On the right end of a mower's leading wall, seen from outside, this part carries one side of a swinging bumper flap and limits its swing; one a year, outdoors. The datum is the lower of two M5 screws, 32 mm apart vertically, that pass through the 3 mm plastic wall into a metal corner post; the wall ends 12 mm outboard. The flap's cheek has its outer face 12 mm inboard and turns on a 7 mm bush, 4 mm long, 24 mm out from the wall and 1 mm below the datum. A second such bush, 30 mm from the first and at rest 28.2 mm out and 30.7 mm below the datum, must stop after 21° toward the wall. A corner hit can press 130 N on the lip, then 92 mm below the hinge.

The stop bush takes the most: 130 x 92/30 = 400 N. In 2 mm sheet that is 400/(7 x 2) = 29 MPa on the slot's end, far below the yield of 5052. This alloy also folds well at the 2 mm inner radius, so the bracket is one laser-cut blank with a single bend.

The foot lies under both wall screws, so a hit passes to the corner post and not into the plastic alone. The leg stands 1 mm outside the cheek. With 2 mm of sheet on 4 mm bushes, the flap keeps 2 mm of side play and can't be clamped by its screws.

The hinge hole is 7.3 mm. A curved slot of the same width, at 30 mm radius, meets the second bush at both ends of the 21°, so one feature sets rest position and end stop.

CAD program (CadQuery, mm):

```python
"""Right bumper bracket, drawn in its place on the mower.

The origin lies on the ground under the middle of the drive axle. The datum, the lower wall screw, meets the wall's outer face at (-120, 150, 115); +Y points out from the wall, -X outboard and +Z up.
"""

from math import cos, degrees, radians, sin
import cadquery as cq

M5_CLEAR = 5.5
BOX_X = 135
BOX_REAR = 150
CORNER_INSET = 15
END_SCREW_Z = (115, 147)
BUSH_D = 7
HINGE_Y, HINGE_Z, FLAP_SWING, SLOT_R, SLOT_LEAN = 174, 114, 21, 30, 8
BRACKET_T, BRACKET_R, BRACKET_X, BRACKET_FOOT_X, BRACKET_Z = 2, 2, 110, 130, (74, 155)
BRACKET_NOSE = ((182, BRACKET_Z[0]), (187, 79), (187, 114), (163, BRACKET_Z[1]))
HINGE_HOLE = 7.3

END_SCREWS = [(-(BOX_X - CORNER_INSET), z) for z in END_SCREW_Z]


def polar(r, angle, center=(HINGE_Y, HINGE_Z)):
    return center[0] + r * cos(radians(angle)), center[1] + r * sin(radians(angle))


def bent_sheet():
    """The bent sheet, with inner radius BRACKET_R at the bend."""
    outer_x = -BRACKET_X + BRACKET_T / 2
    inner_x = outer_x - BRACKET_T
    front = BOX_REAR + BRACKET_T
    bend_x, bend_y = inner_x - BRACKET_R, front + BRACKET_R
    tip = max(y for y, _ in BRACKET_NOSE)
    return (
        cq.Workplane("XY", origin=(0, 0, BRACKET_Z[0]))
        .moveTo(-BRACKET_FOOT_X, BOX_REAR)
        .lineTo(bend_x, BOX_REAR)
        .tangentArcPoint((outer_x, bend_y), relative=False)
        .lineTo(outer_x, tip)
        .lineTo(inner_x, tip)
        .lineTo(inner_x, bend_y)
        .tangentArcPoint((bend_x, front), relative=False)
        .lineTo(-BRACKET_FOOT_X, front)
        .close()
        .extrude(BRACKET_Z[1] - BRACKET_Z[0])
    )


def bracket_leg():
    """The leg seen from the side, as (y, z). The slot's ends meet the pin at both ends of the swing."""
    short = degrees((HINGE_HOLE - BUSH_D) / 2 / SLOT_R)
    end = SLOT_LEAN - 90 - short
    start = SLOT_LEAN - 90 - FLAP_SWING + short
    middle = (start + end) / 2
    w = HINGE_HOLE / 2
    return (
        cq.Workplane("YZ")
        .polyline([(BOX_REAR, BRACKET_Z[0]), *BRACKET_NOSE, (BOX_REAR, BRACKET_Z[1])])
        .close()
        .moveTo(HINGE_Y, HINGE_Z)
        .circle(HINGE_HOLE / 2)
        .moveTo(*polar(SLOT_R + w, start))
        .threePointArc(polar(SLOT_R + w, middle), polar(SLOT_R + w, end))
        .threePointArc(polar(w, end + 90, polar(SLOT_R, end)), polar(SLOT_R - w, end))
        .threePointArc(polar(SLOT_R - w, middle), polar(SLOT_R - w, start))
        .threePointArc(polar(w, start - 90, polar(SLOT_R, start)), polar(SLOT_R + w, start))
        .close()
        .extrude(-BOX_X)
    )


screw_holes = (
    cq.Workplane("XZ", origin=(0, BOX_REAR, 0))
    .pushPoints(END_SCREWS)
    .circle(M5_CLEAR / 2)
    .extrude(-BRACKET_T)
)

result = bent_sheet().intersect(bracket_leg()).cut(screw_holes)
```
